This is the iron core of a four-pole, 50 Hz alternator of 385 kVA. It carries the stator winding and leads the field round it: 0.057 Wb a pole, alternating.

About the shaft axis: the rotor is 366 mm across and needs a 2 mm air gap. The rotor's iron is 400 mm long, and yours should match it. The winding lies in 48 bundles, evenly spaced. Each needs a space 12 mm wide and 50 mm deep, including liner and closing wedge, and is fed in wire by wire from the bore. Outside, six frame bars, 30 mm wide, are welded to the core along its length. Their inner faces are flat, 284.6 mm from the axis, at 30 degrees and every 60 degrees on. The frame's shell has a 600 mm bore, and cooling air must pass between it and the core.

The winding may reach class H temperature. We need 150 a year.

Alternating flux would heat solid iron, so the core is a stack of 0.5 mm sheets of M400-50A. At 400 mm that is about 800 a core and 120,000 a year, which pays for a stamping tool. Welds along the back hold the stack.

The bore is 370 mm for the gap. The slots start 2 mm outside it and end at a radius of 237 mm. An outside diameter of 570 mm leaves 48 mm of iron behind them. Half a pole's flux passes there: 0.0285 / (0.048 × 0.4 × 0.97) = 1.5 T, which this steel carries without saturating. The teeth are 12.5 mm wide at their narrowest.

Each slot opens to the bore by only 3.5 mm. Wire passes one by one, and the lips left at both sides hold the wedge. The slots' outer corners have a 1 mm radius to suit the liner.

Six shallow flats at 284.6 mm seat the frame bars. They are only 0.4 mm deep, so they cost hardly any iron.

CAD program (CadQuery, mm):

```python
"""Stator core. z runs along the shaft from the face of the engine's flywheel housing; the core begins at 335."""

import cadquery as cq

CORE_Z0 = 335
CORE_L = 400
CORE_D = 570
CORE_BORE = 370
SLOTS = 48
SLOT_W = 12
SLOT_D = 50
SLOT_NECK = 2
LINER_T = 0.3
LINER_R = 0.7
BAR_R = 284.6
BAR_T = 15
BAR_W = 30

SLOT_R0 = CORE_BORE / 2 + SLOT_NECK

base = cq.Workplane("XY", origin=(0, 0, CORE_Z0))

slot = (
    cq.Workplane("XY")
    .box(SLOT_D, SLOT_W, CORE_L, centered=(True, True, False))
    .edges("|Z and >X")
    .fillet(LINER_R + LINER_T)
    .val()
)
slots = base.polarArray(SLOT_R0 + SLOT_D / 2, 0, 360, SLOTS).eachpoint(
    lambda loc: slot.moved(loc), True
)
necks = base.polarArray(SLOT_R0 - 2, 0, 360, SLOTS).rect(6, 3.5).extrude(CORE_L)
flats = (
    base.polarArray(BAR_R + BAR_T / 2, 30, 360, 6)
    .rect(BAR_T, 2 * BAR_W)
    .extrude(CORE_L)
)

result = (
    base.circle(CORE_D / 2)
    .circle(CORE_BORE / 2)
    .extrude(CORE_L)
    .cut(slots)
    .cut(necks)
    .cut(flats)
)
```
